An air cylinder swings the arm that holds down the outer wrap of the coil. We need the fixed bracket for the cylinder's rear end, on top of the column.

Datum is the axis of the rear pin, which is 16 mm in diameter. The cylinder's fork has a gap of 20.4 mm. Its closed end lies 24 mm from the pin, and there a 96 mm square plate begins, centred on the cylinder. The cylinder points 8 to 10° above horizontal and moves only within that range. The steel foot to build on is 130 mm below the pin. It reaches from 5 mm on the cylinder's side to 125 mm on the other, and is 100 mm wide.

The cylinder has an 80 mm bore and works at 5 bar, so it pushes with 2.5 kN and pulls with 2.3 kN, at every coil change. The place is indoors and dusty. Sixty a year.

All the force lies in one upright plane, so one flat plate is enough. It is laser cut from 20 mm S235 and welded to the foot, and the eye is reamed to 16 mm for the pin. Rolled 20 mm plate may measure up to about 21 mm, which wouldn't enter the fork's gap of 20.4 mm. So before welding the eye is milled down to 20 mm wherever it is thicker, from the nose to 25 mm behind the pin. It then has at least 0.2 mm of play on each side.

The post doesn't stand under the pin. Centred there, its 62 mm would reach 31 mm toward the cylinder, whose square end begins at 24 mm and hangs 48 mm down. I set the post back, from 30 to 92 mm behind the pin, and let the eye reach forward from its top.

At the foot the push bends the post by about 2,513 N x 130 mm = 327 N m. The section of 20 x 62 mm has 12,800 mm³, which gives 26 MPa, low enough for a load that reverses with every coil. In front of the pin 10 mm of metal remain, and the rounded nose stays clear of the closed end of the fork.

CAD program (CadQuery, mm):

```python
"""Cylinder anchor."""

import cadquery as cq

COLUMN_TOP = 1557
PIN_D = 16
ANCHOR_Z = 1703

foot = COLUMN_TOP + 16 - ANCHOR_Z

result = (
    cq.Workplane("XY")
    .polyline([(30, foot), (92, foot), (92, 10), (76, 24), (-18, 20), (-18, -18), (30, -34)])
    .close()
    .extrude(20 / 2, both=True)
    .edges("|Z")
    .edges("<X")
    .fillet(16)
    .faces(">Z")
    .workplane(origin=(0, 0, 0))
    .hole(PIN_D)
)
```
